One bolt both fastens an exhaust filter to a vacuum pump and carries the pump's gas into it. The filter's arm lies on the pump, and the bolt passes down through the arm.

Heights in mm above the pump's outlet face:
- Pump: female G1/4 thread, at least 13 deep, open below for gas.
- Arm: a 13.5 hole from 0 to 21.5, widened to a 16 ring chamber between 5.5 and 17.5. Gas must come out into that chamber whatever angle the bolt stops at.
- Top of the arm: a machined seat 24 across at 21.5, with an O-ring 13 x 1.5 in a recess 16.8 across and 1.15 deep.

The joint is tightened with a spanner to 10 N m. Gas flow is 6 m³/h at up to 80 °C and 0.8 bar, with oil and water, and no passage on its way may have less than 33 mm² in all. Quantity: 5,000 a year.

Water rules out bare steel, so the bolt is stainless 303, turned from 3/4 inch hexagon bar (19.05 mm). Its corners, 22 mm across, stay within the 24 mm seat.

An 18.8 mm collar bears outside the O-ring's recess, so metal contact ends the squeeze. The shank is 33.5 mm long and puts 12 mm into the pump's thread.

Gas rises in a blind 6.8 mm bore. Two 4 mm cross holes, 7.5 and 13 mm above the pump's face, make four openings of 50 mm² in all, against 36 mm² in the bore. The shank is waisted to 11.4 mm there, so gas can flow all round it.

The cross holes are staggered so that no section loses both. The weakest keeps 47 mm². At 10 N m the pull is about 3.8 kN, which makes 80 MPa. The thread runs out into the waist, which gives the tool room.

The model, in build123d:

```python
"""Hollow bolt, head up: origin under its collar, 21.5 mm above the pump's outlet face."""

from math import radians, tan
from build123d import *

PIPE_D = 13.16
CORE_DRAFT = 1.5
HEX_AF = 19.05
HEX_H = 6
COLLAR_D = 18.8
COLLAR_H = 3
BOLT_L = 33.5
NECK_L, WAIST_D, WAIST_TO = 5, 11.4, 21
BOLT_BORE, BOLT_BORE_L, CROSS_D, CROSS_Z = 6.8, 27.5, 4, (-8.5, -14)
BOLT_SHANK = [(WAIST_D, -BOLT_L), (PIPE_D, 1 - BOLT_L), (PIPE_D, -WAIST_TO), (WAIST_D, 1.5 - WAIST_TO), (WAIST_D, -NECK_L - 1),
              (PIPE_D, -NECK_L), (PIPE_D, 0), (COLLAR_D, 0), (COLLAR_D, COLLAR_H)]
UP = (Align.CENTER, Align.CENTER, Align.MIN)
DOWN = (Align.CENTER, Align.CENTER, Align.MAX)


def lean(height, angle=CORE_DRAFT):
    return height * tan(radians(angle))


def half_section(points):
    """The face to revolve, from (diameter, height) pairs."""
    with BuildSketch(Plane.XZ) as section:
        with BuildLine():
            Polyline([(d / 2, z) for d, z in points], close=True)
        make_face()
    return section.sketch


top = COLLAR_H + HEX_H
with BuildPart() as bolt:
    with BuildSketch(Plane.XY.offset(COLLAR_H)):
        RegularPolygon(HEX_AF / 2, 6, major_radius=False)
    extrude(amount=HEX_H)
    # Corners chamfered at 30 degrees, above and below
    revolve(half_section([(0, COLLAR_H), (COLLAR_D, COLLAR_H), (COLLAR_D + 4, COLLAR_H + lean(2, 30)),
                          (COLLAR_D + 4, top - lean(2, 30)), (COLLAR_D, top), (0, top)]), Axis.Z, mode=Mode.INTERSECT)
    # Collar and waisted shank, with the G1/4 thread for the pump's outlet
    revolve(half_section([(0, -BOLT_L), *BOLT_SHANK, (0, COLLAR_H)]), Axis.Z)
    # Blind bore and two staggered cross holes
    with Locations((0, 0, BOLT_BORE_L - BOLT_L)):
        Cylinder(BOLT_BORE / 2, BOLT_BORE_L, align=DOWN, mode=Mode.SUBTRACT)
        Cone(BOLT_BORE / 2, 0, lean(BOLT_BORE / 2, 20), align=UP, mode=Mode.SUBTRACT)
    with Locations(Location((0, 0, CROSS_Z[0]), (90, 0, 0)), Location((0, 0, CROSS_Z[1]), (0, 90, 0))):
        Cylinder(CROSS_D / 2, PIPE_D, mode=Mode.SUBTRACT)

result = bolt.part
```
